Some customers' tools hook onto a T-head instead of screwing onto a thread. Design the piece that converts one to the other on the rod of a splash-proof cylinder.

The rod ends in a collar 14 mm across, which has spanner flats, and an M10 x 1.25 stud that stands 18 mm out of the collar's face. That face is the datum. The tool needs a round neck 6.5 mm across and 7 mm long, then a round head 10 mm across and 4.5 mm thick. The head's end should stay within 40 mm of the datum.

The rod pulls and pushes with 235 N. Fitters tighten the piece to 6 N m from the front while a spanner holds the collar. Quantity: 2,000 a year.

Head and neck are given. The 6.5 mm neck carries 7 MPa at 235 N and, while tightened, 111 MPa of shear. The piece is turned from 303 stainless bar, which stands the water and cuts well.

The body is 14 mm across like the collar, which leaves 2 mm outside the thread. The M10 x 1.25 is tapped 20 mm deep, so the 18 mm stud never bottoms. A flat-bottomed drill finishes the hole at 22 mm, as a common drill's point would run on for 2.6 mm, into the neck. This leaves a 2 mm floor, which makes the body 24 mm and the whole piece 35.5 mm long.

A round head gives no grip from the front, so a 4 mm hexagon is broached into it, 2.5 mm deep. The hole under it goes to 3.3 mm before its point and takes the broach's chips. A deeper socket would hollow out the neck; this one is shallow for 6 N m and has to be tried.

CAD program (CadQuery, mm):

```python
"""Tip adapter."""

import math

import cadquery as cq

LEAD_IN = 0.3
STUD_D = 10
ADAPTER_D, ADAPTER_L = 14, 24
NECK_D, NECK_L, HEAD_D, HEAD_L, KEY_AF = 6.5, 7, 10, 4.5, 4
ADAPTER_TAP_L, ADAPTER_DRILL, ADAPTER_DRILL_L, KEY_L, KEY_DRILL_L, KEY_PLAY = 20, 8.8, 22, 2.5, 3.3, 0.06


def half_section(*corners):
    """Half of a round piece's section, from (diameter, z) corners."""
    return cq.Workplane("XZ").polyline([(d / 2, z) for d, z in corners]).close()


def hex_socket(across, z):
    return cq.Workplane("XY", origin=(0, 0, z)).polygon(6, across / math.cos(math.pi / 6))


c, neck = LEAD_IN, -ADAPTER_L - NECK_L
end = neck - HEAD_L
adapter = half_section(
    (0, -ADAPTER_DRILL_L), (0, end), (HEAD_D - 2 * c, end), (HEAD_D, end + c), (HEAD_D, neck), (NECK_D, neck),
    (NECK_D, -ADAPTER_L), (ADAPTER_D - 2 * c, -ADAPTER_L), (ADAPTER_D, c - ADAPTER_L), (ADAPTER_D, -c),
    (ADAPTER_D - 2 * c, 0), (STUD_D, 0), (STUD_D, -ADAPTER_TAP_L), (ADAPTER_DRILL, -ADAPTER_TAP_L),
    (ADAPTER_DRILL, -ADAPTER_DRILL_L),
).revolve(360, (0, 0), (0, 1))
key_drill = half_section(
    (0, end), (KEY_AF, end), (KEY_AF, end + KEY_DRILL_L), (0, end + KEY_DRILL_L + 0.3 * KEY_AF)
).revolve(360, (0, 0), (0, 1))
adapter = adapter.cut(key_drill)
adapter = adapter.cut(hex_socket(KEY_AF + KEY_PLAY, end).extrude(KEY_L))  # a hex key turns it

result = adapter
```
